The core of a hand-wound reel carries 280 m of 7 mm cable between two flanges. Datum: the drum's axis and the inner face of one flange, the anchor flange.

- Flange faces 260 mm apart. Each has a ring groove, 5 mm deep, between radii of 132.8 and 141.7 mm. Tie rods clamp the flanges on the core.
- On the anchor flange sits a disc, 64 mm across and 14 thick, centred 108 mm from the axis. The cable's inner end runs in round one side of it, the clockwise one as seen from outside the flange, 3.5 to 10.5 mm from the flange, and has to pass from outside the core to inside.
- Cable wound at up to 30 N, in eight layers.
- Wet with sea water. 12 a year.

A stock PVC pipe, 280 mm outside with a 5.5 mm wall, fits the grooves and doesn't rust. Sawn to 270 mm, it stands on the floor of both.

Eight layers at 30 N press on it with at most 8 x 30 / (140 x 7) = 0.24 MPa. Held round at both ends, it buckles near 0.92 x 3,000 x (5.5/137)^2.5 / (260/137) = 0.47 MPa. That leaves a factor of about two, which the notch, the grooves' play and creep lower. A full winding is to be tested, and loads mustn't be hauled with the drum.

One notch is milled into the end at the anchor flange, 56 mm wide and 20 deep. Five of those 20 mm vanish in the groove, so 15 are left for the 14 mm disc. The notch lies off the disc's centre, 34 mm to one side and 22 to the other, because the cable passes on one side only. It clears disc and cable by about 2 mm.

The model, in FreeCAD:

```python
"""Drum core.

Origin: on the drum's axis, midway between the flanges. The anchor flange's inner face is at z = 130;
its disc, the fairlead, is centred at x = 108, and the cable passes it on the -y side.
"""

import FreeCAD as App
import Part
from FreeCAD import Vector

DRUM_HALF = 130
CORE_D = 280
CORE_WALL = 5.5
CORE_SUNK = 5
FAIRLEAD_D = 64
CORE_NOTCH = (-34, 22)
CORE_NOTCH_DEPTH = 20

core_half = DRUM_HALF + CORE_SUNK
base = Vector(0, 0, -core_half)
core = Part.makeCylinder(CORE_D / 2, 2 * core_half, base)
core = core.cut(Part.makeCylinder(CORE_D / 2 - CORE_WALL, 2 * core_half, base))

notch = Part.makeBox(
    FAIRLEAD_D,
    CORE_NOTCH[1] - CORE_NOTCH[0],
    CORE_NOTCH_DEPTH,
    Vector(CORE_D / 2 - FAIRLEAD_D / 2, CORE_NOTCH[0], core_half - CORE_NOTCH_DEPTH),
)
core = core.cut(notch)  # for fairlead and tether

result = core
Part.show(result)
```
